Two identical halves close round the supply cable of a pool robot and pass its pull into the housing, so that none reaches the plug. Design one half. Datum: the cable's axis, and the plane where the clamp pushes against the housing.

- Cable: 9 mm across, soft jacket.
- Pull: 100 N along the cable towards the housing, shared by both halves.
- Housing face: a ring from 25.5 to 29.5 mm across, round the cable.
- Beyond that plane a rubber sleeve on the cable has a 16 mm bore. Its mouth lies 0.7 mm beyond the plane, and a groove 0.6 mm deep runs round the bore from 2.7 to 3.4 mm beyond the plane. The clamp must snap into it and lock it in its hole, with 4 to 5 mm of engagement.
- Air trapped below must be able to escape past the clamp into the sleeve.
- A dealer must be able to open it for a new cable.
- Constantly wet, chlorinated; 50,000 halves a year.

One mould has to make both halves, so each has a 2.8 mm pilot on one side of the cable and a 3.9 mm hole on the other, both 11 mm from the axis. Turned to face each other, they join with two 3.5 mm screws.

Glass-filled polypropylene is stiff and takes up almost no water. The half is injection moulded, parted on the cable's centre line.

Ears 3 mm thick reach 16 mm to each side, but their rounded corners begin at 14 mm, so they bear on only the inner 1.3 mm or so of the housing's ring. The pair bears on about 4 × 1.3 × 3 = 16 mm², so 100 N give 6 MPa.

The bed matches the 9 mm cable, and two ridges bite 0.6 mm into its jacket. Both ends of the bed flare, so that a bent cable meets no sharp edge.

A half-round spigot, 4.9 mm long and 8.2 mm in radius, enters the sleeve with slight pressure, and a 0.6 mm bead, 2.7 mm beyond the plane, snaps in. The sleeve's mouth lies 0.7 mm beyond the plane, so 4.9 − 0.7 = 4.2 mm of the spigot engages; one 4.2 mm long would engage by only 3.5 mm, 0.5 mm short of the least asked for. A 6 mm slot through the spigot lets the air out.

The part in build123d (millimetres):

```python
"""Cable clamp."""

import functools
import math
from build123d import *

DRAFT = 0.6
SHUT = 3.5          # draft where steel shuts on steel
PILOT, CLEAR = {2.9: 2.3, 3.5: 2.8, 4.2: 3.3}, {2.9: 3.2, 3.5: 3.9, 4.2: 4.6}
CABLE_D = 9
CLAMP_H = 12
CLAMP_SCREW_X = 11
CLAMP_EAR = 3
CLAMP_BITE = 0.6
RELIEF_BORE, CLAMP_SPIGOT, CLAMP_BEAD = 16, 4.9, 0.6     # the spigot snaps into the rubber sleeve's bore, and so locks the sleeve in the housing
BEAD_AT = 2.7       # from the housing's face to the bead, where the sleeve's groove begins
CLAMP_VENT_W = 6


def rounded(corners):
    """A closed wire through corners (u, v) or (u, v, radius)."""
    points, runs = [Vector(*c[:2]) for c in corners], []
    for k, (corner, p) in enumerate(zip(corners, points)):
        back, on = (points[k - 1] - p).normalized(), (points[(k + 1) % len(points)] - p).normalized()
        if len(corner) < 3 or corner[2] <= 0:
            runs.append((p, None, p))
            continue
        half = math.radians(back.get_angle(on)) / 2
        reach = corner[2] / math.tan(half)
        runs.append((p + back * reach, p + (back + on).normalized() * corner[2] * (1 / math.sin(half) - 1), p + on * reach))
    edges = []
    for (a, mid, b), (following, _, _) in zip(runs, runs[1:] + runs[:1]):
        edges += [Edge.make_three_point_arc(a, mid, b)] if mid is not None else []
        edges += [Edge.make_line(b, following)]
    return Wire(edges)


def outline(corners):
    """The face inside rounded(corners), looking up."""
    turn = sum(a[0] * b[1] - a[1] * b[0] for a, b in zip(corners, corners[1:] + corners[:1]))
    return Face(rounded(corners if turn > 0 else corners[::-1]))


def oblong(half, z0, z1, radius):
    return outline([(-half, z0, radius), (half, z0, radius), (half, z1, radius), (-half, z1, radius)])


def slab(x0, x1, y0, y1, z0, z1):
    return Solid.make_box(abs(x1 - x0), abs(y1 - y0), abs(z1 - z0), Plane((min(x0, x1), min(y0, y1), min(z0, z1))))


def prism(face, plane, depth, draft=0.0):
    """A face laid on a plane and drawn out by depth (backward, if negative); it narrows by the draft."""
    face = plane * face.faces()[0]
    way = plane.z_dir * depth
    face = face if face.normal_at().dot(way) > 0 else -face
    return Solid.extrude_taper(face, way, draft) if draft else Solid.extrude(face, way)


def post(at, way, d, length, draft=0.0):
    """A round boss, pin or core pin of diameter d at its root."""
    plane = Plane(at, z_dir=way)
    return Solid.make_cone(d / 2, d / 2 - length * math.tan(math.radians(draft)), length, plane) if draft else Solid.make_cylinder(d / 2, length, plane)


Y = Vector(0, 1, 0)
Z = Vector(0, 0, 1)


@functools.cache
def make_cable_clamp():
    """Two of these are screwed together on the cable, and take its pull into the housing; built along z from the parting plane, the cable along y, the housing's face at y = 6."""
    r, x, half, grip = CABLE_D / 2, CLAMP_SCREW_X, CLAMP_H / 2, RELIEF_BORE / 2 + 0.2
    tip, bead = half + CLAMP_SPIGOT, half + BEAD_AT
    ridges = [corner for y in (-half / 2, half / 2) for corner in ((r, y - 1.2), (r - CLAMP_BITE, y - 0.3), (r - CLAMP_BITE, y + 0.3), (r, y + 1.2))]
    with BuildPart() as clamp:
        add(prism(oblong(x + 5, -half, half, 2), Plane.XY, CLAMP_EAR, DRAFT))
        add(post((0, 0.4 - half, 0), Y, CABLE_D + 5, CLAMP_H - 0.8) & prism(oblong(x, 0.5 - half, half - 0.5, 0), Plane.XY, CABLE_D, DRAFT))
        add(post((x, 0, 0), Z, 7.4, 9, 1))
        add(turned([(0, half - 2), (grip, half - 1.8), (grip, bead - 0.1), (grip + CLAMP_BEAD, bead), (grip + CLAMP_BEAD, bead + 0.4), (grip - 0.4, tip), (0, tip + 0.1)]).rotate(Axis.X, -90) & slab(-x, x, 0, tip + 1, 0, x))
        add(turned([(0, -half - 1), (r + 0.8, -half - 1), (r, 1.2 - half), *ridges, (r, half - 1.2), (r + 1.2, tip + 1), (0, tip + 1)]).rotate(Axis.X, -90), mode=Mode.SUBTRACT)
        add([post((x, 0, 0), Z, PILOT[3.5], 10), post((-x, 0, 0), Z, CLEAR[3.5], 10)], mode=Mode.SUBTRACT)
        add(prism(oblong(CLAMP_VENT_W / 2, half - 2, tip + 2, 0), Plane.XY, CABLE_D + 1, -SHUT), mode=Mode.SUBTRACT)      # air vent
    return clamp.part


def turned(corners):
    """A solid of revolution about z from its section (r, z)."""
    return Solid.revolve(Plane.XZ * outline(corners), 360, Axis.Z)


result = make_cable_clamp()
```
